On a gear-cutter grinder this worm swivels the table by 1.5° for each turn of a hand-keyed 16 mm shaft, working on a fixed sector with right-hand throated teeth of module 2, 240 to the circle and 18 mm wide. The shaft lies 256 mm from the table's pivot and is pushed in through a 22 mm bore after the worm has been laid in a window 52 mm wide, where thrust flanges of 28 mm diameter stand 32 mm to each side of the worm's middle; a 5 mm cross hole in the shaft lies 26 mm from that middle. Breaking the table loose takes an estimated 540 N m, the greased mesh must hold its setting until the table is clamped, abrasive dust is about, and 20 worms are needed a year.

One turn has to pass one of 240 teeth, so the thread has a single start and a lead of π x 2 = 6.28 mm. The centres leave a pitch radius of 256 − 240 = 16 mm. The lead angle is then atan(2 / 32) = 3.6°, shallow enough for a greased thread to hold the table.

The thread is 36 mm across its tips and cannot pass the 22 mm bore, so the worm is a separate sleeve with a 16 mm bore. It is turned from 42CrMo4. A 5 mm pin hole goes through one hub, clear of the thread.

540 N m at 240 mm radius pushes along the worm with 2,250 N. The 26 mm hubs pass this to the flanges at 2,250 / 290 mm² = 7.8 MPa. Over the hubs the worm is 63.95 mm long, which leaves 0.05 mm of end play, or 0.7′ at the table. The thread is thinned by 0.2 mm for backlash.

CAD program (CadQuery, mm):

```python
"""Swivel worm."""

import math
import cadquery as cq

PLAY = 0.05  # running fits
BUSH_BORE = 16
SWIVEL_GEAR = dict(module=2, d=32, length=36, face=18, teeth=240, shift=0, rim=486)  # 1.5 degrees a turn
SWIVEL_WORM_HUB = (26, 64)
CROSS_PIN_D = 5
CROSS_PIN_Z = -26
BACKLASH = 0.2  # comes off a worm's thread alone
LEAD_CHAMFER = 0.5


def worm_tip(gear):
    return gear["d"] + 2 * gear["module"]


def worm_groove(gear):
    """One turn of a right-hand groove about z, from +x."""
    lead, flank, r = math.pi * gear["module"], math.tan(math.radians(20)), gear["d"] / 2
    wide = lambda rise: lead / 4 + BACKLASH / 2 + rise * flank
    low, high = -1.2 * gear["module"], 1.1 * gear["module"]
    section = [(r + rise, side * wide(rise)) for rise, side in ((low, -1), (high, -1), (high, 1), (low, 1))]
    helix = cq.Wire.makeHelix(lead, lead, r)
    return cq.Workplane("XZ").polyline(section).close().sweep(helix, isFrenet=True, combine=False, clean=False)


hub, length = SWIVEL_WORM_HUB
end, half = (length - PLAY) / 2, SWIVEL_GEAR["length"] / 2
tip = worm_tip(SWIVEL_GEAR)

worm = (
    cq.Workplane("XZ")
    .polyline([
        (BUSH_BORE / 2, -end),
        (hub / 2 - LEAD_CHAMFER, -end),
        (hub / 2, -end + LEAD_CHAMFER),
        (hub / 2, -half),
        (tip / 2, -half),
        (tip / 2, half),
        (hub / 2, half),
        (hub / 2, end - LEAD_CHAMFER),
        (hub / 2 - LEAD_CHAMFER, end),
        (BUSH_BORE / 2, end),
    ])
    .close()
    .revolve(360, (0, 0, 0), (0, 1, 0))
)

cross_pin = cq.Workplane("XZ", origin=(0, 0, CROSS_PIN_Z)).circle(CROSS_PIN_D / 2).extrude(hub, both=True)
worm = worm.cut(cross_pin)

# at the middle of the worm the groove faces +x
lead = math.pi * SWIVEL_GEAR["module"]
groove = worm_groove(SWIVEL_GEAR).rotate((0, 0, 0), (0, 0, 1), 45)
for k in range(math.floor(-half / lead - 0.5), math.ceil(half / lead + 0.5)):
    worm = worm.cut(groove.translate((0, 0, (k + 0.125) * lead)), clean=False)

result = worm
```
